Fixed plate of the upright slide on a probe positioner. Datum: rear face (d = 0), top edge (s = 0, downward), centre line (y = 0).
- Rear: hangs on a plate end 60 × 14 mm, tops flush. Two M4 button screws at y ±25, s 5; two 3 mm pins at y ±15.5, s 3.5, projecting 3.5.
- Front: two rails 5.5 × 6 × 60, raceways at y ±19, d 8.5; four M2 screws each, 15 apart.
- Table: moves 8 up, 5 down. Its rails pass at y 19.5 to 25 from d 5.5; arm screws at y ±10 reach back to d 9.5; a 16 wide leg crosses the top edge at d 10.65. Its stop block, 10.5 wide and 11 long from the table's top, passes the top edge at d 6 to 11 and meets the stop pin. One of its rails is adjustable: on the bench, before the slide is hung, a 1.5 mm key must reach that rail's four M2 screws, at y −22.5 and s 6.5 to 51.5, through the plate.
- Two 4.5 mm springs on 2 mm posts at s 57.5, y ±4; 2.5 mm stop pin at s 17.25.
- A hard crowned screw presses down on the top edge at d 3.5 with 28 N.
- Arm: 5 N, 75.5 ahead of d = 0.
- 400 a year.

Straight rail seats and a square rear face matter most, so the plate is milled from steel C45 and the open ledges are ground from end to end.

The flange is 5.5 mm thick. Two ribs back the rails at y ±13, with a well between them for the springs. Below the top 2.5 mm the ribs are only 3 mm high, ending at d 8.5, 1 mm clear of the arm screws. A 17 mm wide rebate, 1.3 mm deep, lets the leg pass with 0.45 mm to spare.

The M4 heads sink 0.8 mm below the moving rails, with 2.5 mm of metal under them. Troughs 0.5 mm deep give those rails running room.

One reamed hole and one slot fit the two pins, so their spacing can't jam the plate. C45 is too soft for the crowned screw, so the top edge has a flat-bottomed seat, 3 mm across and 2.5 mm deep, for a hard pad.

The model, in CadQuery:

```python
"""Z base. Origin: the middle of the rear face; x runs down, so that s = x + 30, and z runs forward, so that d = z."""

import math
import cadquery as cq

# ISO 4762 sizes: diameter and pitch
M2 = (2, 0.4)
M2_5 = (2.5, 0.45)
M4_CLEAR, M4_BORE = 4.5, 8
BUTTON_HEAD_H = 2.2
EDGE = 0.3
CORNER = 0.5
STAGE = 60
HALF = STAGE / 2
MOUNT = 25  # four M4 holes on a square of 50; the upper two take the screws
MOUNT_SUNK = 0.8  # room between the button heads and the moving rails; the metal under them is thicker than a thread's run-out
GAP = 0.5
WAY_Y = 19
WAY_GAP = 1
RAIL_W = 5.5
RAIL_H = 6
LEDGE_Y, CHANNEL_Y = WAY_Y - WAY_GAP / 2, WAY_Y + WAY_GAP / 2
BASE_SHOULDER_Y, TABLE_SHOULDER_Y = LEDGE_Y - RAIL_W, CHANNEL_Y + RAIL_W
TROUGH_Y = TABLE_SHOULDER_Y + GAP  # the table's rails pass over shallow troughs in the base
RAIL_HOLES = 4
RAIL_HOLE_PITCH = 15
RAIL_SCREW_Y = 2.5
RAIL_THREAD = 2.7
KEY_HOLE_D, KEY_HOLE_SHIFT = 2.3, 3  # with the table's rails this far to either side, a key reaches two screws of the adjustable rail through the base
GROOVE_W = 12.5
WELL_W, WELL_R, WELL_WALL = 22.5, 3, 2.5  # behind its mouth the groove widens for the springs
SIDE_PITCH = 8
BASE_SIDE_HOLES, BASE_SIDE_DROP, BASE_SIDE_THREAD = 5, 2.5, 5
SIDE_SLIT_L, SIDE_SLIT_W, SIDE_SLIT_DEPTH = 4.5, 0.45, 0.2
PIN_D = 2.5
PIN_SEAT_D = 2.48
POST_D = 2
SPRING_Y = 4  # the springs lie between the arm's screws
REBATE_W, REBATE_DEPTH = 17, 1.3  # lets the Z bracket's leg pass over the ribs
ARM_RELIEF = 3  # the Z base's ribs are lower by this, so that they stay 1 clear of the arm's screws
DOWEL_HOLE, DOWEL_SLOT_W, DOWEL_SLOT = 3.02, 3.06, 0.6  # the base slips onto two dowels with one reamed hole and one slot
Z_DOWEL_X = -26.5
Z_DOWEL_Y = 15.5

FLANGE = 5.5
AHEAD = 5  # the part of the travel that lies in the way the screw points
PRELOAD_SIDE = -1
BLOCK_L = 11
BASE_POST_X = 27.5
BASE_PIN_X = -HALF + BLOCK_L + AHEAD + PIN_D / 2
MOUNT_SEAT = FLANGE - BUTTON_HEAD_H - MOUNT_SUNK
BASE_SIDE_Z = FLANGE - BASE_SIDE_DROP

TOP_L = 73
TOP_FRONT = HALF - TOP_L
PAD_D, PAD_H = 3, 2.5
Z_PAD_X = -46.2
Z_SPARE_Y = 5  # a spare thread in the top of the Z base
SIDES = (-1, 1)
MOUNTS = [(i * MOUNT, j * MOUNT) for i in SIDES for j in SIDES]


def row(count, pitch):
    return [(k - (count - 1) / 2) * pitch for k in range(count)]


def drilled(body, plane, points, d, depth):
    """Holes into a face whose plane has its normal out of the body."""
    return body.cut(cq.Workplane(plane).pushPoints(points).circle(d / 2).extrude(-depth))


def tapped(body, plane, points, size, depth):
    """Blind threads; the tap drill goes two pitches deeper."""
    d, pitch = size
    body = drilled(body, plane, points, d, depth)
    return drilled(body, plane, points, d - pitch, depth + 2 * pitch)


RAIL_SCREW_XS = row(RAIL_HOLES, RAIL_HOLE_PITCH)
BASE_RAIL_HOLES = [(x, side * (BASE_SHOULDER_Y + RAIL_SCREW_Y)) for side in SIDES for x in RAIL_SCREW_XS]
KEY_HOLES = [
    (x - math.copysign(KEY_HOLE_SHIFT, x), PRELOAD_SIDE * (TABLE_SHOULDER_Y - RAIL_SCREW_Y))
    for x in RAIL_SCREW_XS
]

TOP = cq.Plane(origin=(0, 0, FLANGE), xDir=(1, 0, 0), normal=(0, 0, 1))
FRONT = cq.Plane(origin=(-HALF, 0, 0), xDir=(0, -1, 0), normal=(-1, 0, 0))

# on the face that takes the ways only the long edges are broken
base = (
    cq.Workplane("XY")
    .rect(STAGE, STAGE)
    .extrude(FLANGE)
    .edges("|Z")
    .chamfer(CORNER)
    .faces("<Z")
    .edges()
    .chamfer(EDGE)
    .faces(">Z")
    .edges("|X")
    .chamfer(EDGE)
)

# two ribs back the rails and wall the springs' well
groove = cq.Workplane(TOP).rect(STAGE, GROOVE_W).extrude(RAIL_H)
well = (
    cq.Workplane(TOP)
    .center(HALF, 0)
    .rect(2 * (STAGE - WELL_WALL), WELL_W)
    .extrude(RAIL_H)
    .edges("|Z")
    .fillet(WELL_R)
)
ribs = cq.Workplane(TOP).rect(STAGE, 2 * BASE_SHOULDER_Y).extrude(RAIL_H).cut(groove).cut(well)
base = base.union(ribs)

troughs = (
    cq.Workplane(TOP)
    .pushPoints([(0, side * (LEDGE_Y + TROUGH_Y) / 2) for side in SIDES])
    .rect(STAGE, TROUGH_Y - LEDGE_Y)
    .extrude(-GAP)
)
base = base.cut(troughs)

base = drilled(base, TOP, MOUNTS, M4_CLEAR, FLANGE)
base = drilled(base, TOP, MOUNTS, M4_BORE, FLANGE - MOUNT_SEAT)

for side in SIDES:
    face = cq.Plane(origin=(0, side * HALF, BASE_SIDE_Z), xDir=(1, 0, 0), normal=(0, side, 0))
    base = tapped(base, face, [(x, 0) for x in row(BASE_SIDE_HOLES, SIDE_PITCH)], M2_5, BASE_SIDE_THREAD)
    slits = (
        cq.Workplane(face)
        .pushPoints([(-MOUNT, 0), (MOUNT, 0)])
        .slot2D(SIDE_SLIT_L, SIDE_SLIT_W)
        .extrude(-SIDE_SLIT_DEPTH, taper=45)
    )
    base = base.cut(slits)

base = tapped(base, TOP, BASE_RAIL_HOLES, M2, RAIL_THREAD)
base = drilled(base, TOP, KEY_HOLES, KEY_HOLE_D, FLANGE)
base = drilled(base, TOP, [(BASE_PIN_X, 0)], PIN_SEAT_D, FLANGE)
base = drilled(base, TOP, [(BASE_POST_X, side * SPRING_Y) for side in SIDES], POST_D, FLANGE)

rib_top = cq.Workplane("XY", origin=(0, 0, FLANGE + RAIL_H))
base = base.cut(rib_top.rect(STAGE, REBATE_W).extrude(-REBATE_DEPTH))
base = base.cut(rib_top.center(WELL_WALL, 0).rect(STAGE, STAGE).extrude(-ARM_RELIEF))

base = drilled(base, FRONT, [(0, TOP_FRONT - Z_PAD_X)], PAD_D, PAD_H)
base = tapped(base, FRONT, [(Z_SPARE_Y, BASE_SIDE_Z)], M2_5, BASE_SIDE_THREAD)

# the hole and the slot by which the base slips onto two dowels
base = drilled(base, TOP, [(Z_DOWEL_X, -Z_DOWEL_Y)], DOWEL_HOLE, FLANGE)
dowel_slot = (
    cq.Workplane("XY")
    .center(Z_DOWEL_X, Z_DOWEL_Y)
    .slot2D(DOWEL_SLOT + DOWEL_SLOT_W, DOWEL_SLOT_W, 90)
    .extrude(FLANGE)
)
base = base.cut(dowel_slot)

result = base
```
